First segment of a robot finger, 120 a year. From the knuckle hinge, z runs toward the tip and y toward the back. The knuckle's tongue is 10.2 mm wide; its 2 mm hinge pin, 24 mm long, is held in this segment, which turns from −1° to 90°. At 90° the knuckle's front, up to 10.2 mm wide there, dips into this segment from the palm side as far as z 22. A tendon pulls with 41 N on an 18 mm long pin at y −2.6, z 14. The next hinge is at z 49, where the middle segment's cheeks stand 10.8 mm apart and bend to about 90°; its second pin circles that hinge at 5.1 mm radius on the palm side. A 6 mm wide coupling link runs lengthwise through this segment, and another starts from a pin held here, 2.8 mm behind and 3.7 mm beyond the far hinge. The palm's cowl lies 11.7 mm behind the knuckle hinge and reaches 5.5 mm past it.

A forked channel, open toward the palm, suits all these neighbours: the links need a free lane, and the pins need a wall on each side of it.

- **Near end:** two cheeks stand 10.8 mm apart, 0.3 mm clear of the tongue on each side. Each is about 4.6 mm thick. The gap between them runs to z 23.5, 1.5 mm past the knuckle's front at 90°. The tendon's 18 mm pin sits in 3.6 mm of each, so it bears on them with 41 N / (2 × 3.6 × 2 mm) = 2.8 MPa. Raised bosses carry the hinge pin's full length.
- **Middle:** the channel is 6.6 mm wide and open toward the palm, with about 4 mm of back left over it.
- **Far end:** a tongue 10.2 mm wide, which the channel splits into two lugs 1.8 mm thick, has a curved way for the next segment's second pin.
- **Back:** a flat end meets the knuckle at −1° and stops the opening. An arch 1.3 mm deep gives 1.7 mm to the cowl.

It is printed in PETG on its flat palm face, so the layers run along the forks. Gripping holes are reamed to 1.98 mm, the turning one drilled to 2.05 mm.

The part in CadQuery (millimetres):

```python
"""Finger base."""

import math
import cadquery as cq

PIN = 2  # ISO 2338 ground pins throughout
TIGHT = 1.98
RUNNING = 2.05
PLAY = 0.3
CHEEK, CHANNEL, LOBE_TAPER, BOSS_D = 5.1, 3.3, 15, 4.6  # half widths of a joint's tongue and of the open channel
FORK = CHEEK + PLAY
EYE_R = 2.2
NUB_ARCH = (13, 1, 1.3)  # width, middle and depth of the arch in a first segment's back
LENGTH, WIDTH, BACKS = 49, 20, (11.3, 10.8)
PALM, FLAT, FULL, LOBE, POCKET = 9.4, 5.8, 2.4, 7, 23.5
PINS, TIE = (24, 18), (-2.6, 14)
ANCHOR, CRANK = (4.6, 37), (5.1, 45)
POSE, TRAVEL, STOP = (1, 11), 90, -1
FORK_RADIUS = ANCHOR[0] + EYE_R + PLAY


def polar(r, degrees):
    """y, z of a point that lies so many degrees from a segment's axis toward its back."""
    return r * math.sin(math.radians(degrees)), r * math.cos(math.radians(degrees))


def flexed(point, degrees):
    c, s = math.cos(math.radians(degrees)), math.sin(math.radians(degrees))
    return point[0] * c - point[1] * s, point[0] * s + point[1] * c


def across(half, y=0, z=0):
    """A workplane in y, z at the -x end of a span that is centred on the segment."""
    return cq.Workplane("YZ", origin=(-half, y, z))


def block(x, y, z):
    return cq.Workplane().box(x[1] - x[0], y[1] - y[0], z[1] - z[0], centered=False).translate((x[0], y[0], z[0]))


def oval(z, half_width, low, high, full=2.0):
    """A closed section at height z: a superellipse that reaches `low` toward -y and `high` toward +y."""
    power = lambda v: math.copysign(abs(v) ** (2 / full), v) if abs(v) > 1e-9 else 0
    turns = [math.radians(a - 90) for q in range(4) for a in (90 * q, 90 * q + 14, 90 * q + 34, 90 * q + 56, 90 * q + 76)]
    points = [cq.Vector(half_width * power(math.cos(t)), (high if math.sin(t) > 0 else low) * power(math.sin(t)), z) for t in turns]
    run = [0]
    for a, b in zip(turns, turns[1:] + turns[:1]):
        run.append(run[-1] + math.hypot(power(math.cos(b)) - power(math.cos(a)), power(math.sin(b)) - power(math.sin(a))))
    return cq.Wire.assembleEdges([cq.Edge.makeSpline(points, periodic=True, parameters=run)])


def link_span(first, second):
    """Distance between the link's anchor and crank pin at the angles of the segment's two hinges."""
    anchor = flexed(polar(*ANCHOR), -first)
    crank = flexed(polar(CRANK[0], -CRANK[1]), second)
    return math.dist(anchor, (crank[0], crank[1] + LENGTH))


def curl(first):
    """The second hinge's angle that goes with the first one."""
    low, high = -25, 125
    for _ in range(40):
        middle = (low + high) / 2
        low, high = (middle, high) if link_span(first, middle) > link_span(*POSE) else (low, middle)
    return low


def skin():
    """The outer body of the segment, with its flat palm face."""
    belly = PALM / (1 - (2 * FLAT / WIDTH) ** FULL) ** (1 / FULL)
    rows = [
        oval(-LOBE - 1, WIDTH / 2, belly, BACKS[0], FULL),
        oval(LENGTH / 2, (WIDTH - 0.2) / 2, belly, sum(BACKS) / 2, FULL),
        oval(LENGTH + 9, WIDTH / 2, belly, BACKS[1], FULL),
    ]
    body = cq.Workplane(obj=cq.Solid.makeLoft(rows))
    return body.cut(block((-20, 20), (-20, -PALM), (-20, 80)))


def fork(body):
    """The near end of a segment: two round cheeks with raised pin bosses, and a pocket for the tongue before it."""
    touch = polar(LOBE, 270 - LOBE_TAPER)
    run = polar(25, -LOBE_TAPER)
    end = (math.sqrt(LOBE**2 - PLAY**2), PLAY)
    waste = (
        across(20)
        .moveTo(*end)
        .lineTo(20, PLAY)
        .lineTo(20, -20)
        .lineTo(-20, -20)
        .lineTo(-20, touch[1] + run[1])
        .lineTo(touch[0] + run[0], touch[1] + run[1])
        .lineTo(*touch)
        .threePointArc((0, -LOBE), end)
        .close()
        .extrude(40)
    )
    pocket = (
        across(FORK)
        .polyline([(-20, -20), (-20, POCKET), (1, POCKET), polar(FORK_RADIUS - 0.2, 52), (FORK_RADIUS - 1, 0), (10, -20)])
        .close()
        .extrude(2 * FORK)
        .union(across(FORK).circle(FORK_RADIUS).extrude(2 * FORK))
    )
    body = body.cut(waste).cut(pocket)
    boss = PINS[0] / 2 - FORK - 1
    for x in (-PINS[0] / 2, FORK + 1):
        body = body.union(cq.Workplane("YZ", origin=(x, 0, 0)).circle(BOSS_D / 2).extrude(boss))
    return body


def lug():
    """The lug round the far hinge and round the link's anchor behind it."""
    anchor, root = polar(*ANCHOR), polar(ANCHOR[0], 120 - STOP)
    body = across(CHEEK).circle(CRANK[0] - PIN / 2 - 0.35).extrude(2 * CHEEK)
    body = body.union(across(CHEEK).polyline([(0, 0), anchor, root]).close().extrude(2 * CHEEK))
    for end, d in (((0, 0), 2 * EYE_R), (root, 2 * EYE_R - 0.02)):
        angle = math.degrees(math.atan2(anchor[1] - end[1], anchor[0] - end[0]))
        slot = (
            across(CHEEK, (end[0] + anchor[0]) / 2, (end[1] + anchor[1]) / 2)
            .slot2D(math.dist(end, anchor) + d, d, angle)
            .extrude(2 * CHEEK)
        )
        body = body.union(slot)
    return body


def shoulder(x, most):
    """What the next segment's cheeks sweep out beside the tongue."""
    radius = LOBE + 0.45
    touch, run = flexed(polar(radius, 270 - LOBE_TAPER), most), flexed(polar(1, -LOBE_TAPER), most)
    reach = (PALM + 0.45 - radius * math.cos(math.radians(LOBE_TAPER))) / math.sin(math.radians(LOBE_TAPER))
    bend, on = (touch[0] + run[0] * reach, touch[1] + run[1] * reach), flexed((0, 25), most)
    stop = flexed((math.sqrt(radius**2 - PLAY**2), PLAY), STOP)
    return (
        cq.Workplane("YZ", origin=(x, 0, LENGTH))
        .moveTo(*touch)
        .lineTo(*bend)
        .lineTo(bend[0] + on[0], bend[1] + on[1])
        .lineTo(-40, 30)
        .lineTo(20, 30)
        .lineTo(*flexed((20, PLAY), STOP))
        .lineTo(*stop)
        .threePointArc(flexed((radius, 0), (LOBE_TAPER - 180 + most + STOP) / 2), touch)
        .close()
        .extrude(20 - CHEEK)
    )


def tongue(body):
    """The far end of a segment: mitred shoulders, and a tongue with a hooked way for the next segment's crank pin."""
    most = curl(TRAVEL) + 1
    for x in (-20, CHEEK):
        body = body.cut(shoulder(x, most))
    radius, angle = CRANK
    waste = (
        across(CHEEK)
        .polyline([(-20, -14), (-radius - 2, -2), (-1, -1), flexed((0, PLAY), STOP), flexed((20, PLAY), STOP), (20, 30), (-20, 30)])
        .close()
        .extrude(2 * CHEEK)
    )
    sweep_from, sweep_to = 60, angle + most
    middle, half = radius - 0.3, 3.3 / 2
    inner, outer = middle - half, middle + half
    first, last = polar(middle, -sweep_from), polar(middle, -sweep_to)
    before, after = polar(half, 90 - sweep_from), polar(half, -90 - sweep_to)
    hook = (
        across(CHEEK)
        .moveTo(*polar(outer, -sweep_from))
        .threePointArc(polar(outer, -80), polar(outer, -sweep_to))
        .threePointArc((last[0] + after[0], last[1] + after[1]), polar(inner, -sweep_to))
        .threePointArc(polar(inner, -80), polar(inner, -sweep_from))
        .threePointArc((first[0] + before[0], first[1] + before[1]), polar(outer, -sweep_from))
        .close()
        .extrude(2 * CHEEK)
    )
    return body.cut(waste.union(hook).cut(lug()).translate((0, 0, LENGTH)))


def drill(body, y, z, d, half, size=0.2):
    """A pin's hole through both cheeks, drilled in line, with a lead-in at each mouth."""
    body = body.cut(across(half, y, z).circle(d / 2).extrude(2 * half))
    for side in (-1, 1):
        cone = cq.Solid.makeCone(d / 2 + size, d / 2 - size, 2 * size, cq.Vector(side * half, y, z), cq.Vector(-side, 0, 0))
        body = body.cut(cq.Workplane(obj=cone))
    return body


part = tongue(fork(skin()))
part = part.cut(block((-CHANNEL, CHANNEL), (-20, FORK_RADIUS + 0.1), (-10, 80)))

width, middle, deep = NUB_ARCH
part = part.cut(cq.Workplane("XZ", origin=(0, BACKS[0] - deep, middle)).circle(width / 2).extrude(-5))

anchor_y, anchor_z = polar(*ANCHOR)
part = drill(part, 0, 0, TIGHT, PINS[0] / 2)
part = drill(part, *TIE, TIGHT, max(WIDTH / 2 + 0.25, PINS[1] / 2 + 0.2))
part = drill(part, 0, LENGTH, RUNNING, CHEEK)
part = drill(part, anchor_y, anchor_z + LENGTH, TIGHT, CHEEK)

result = part
```
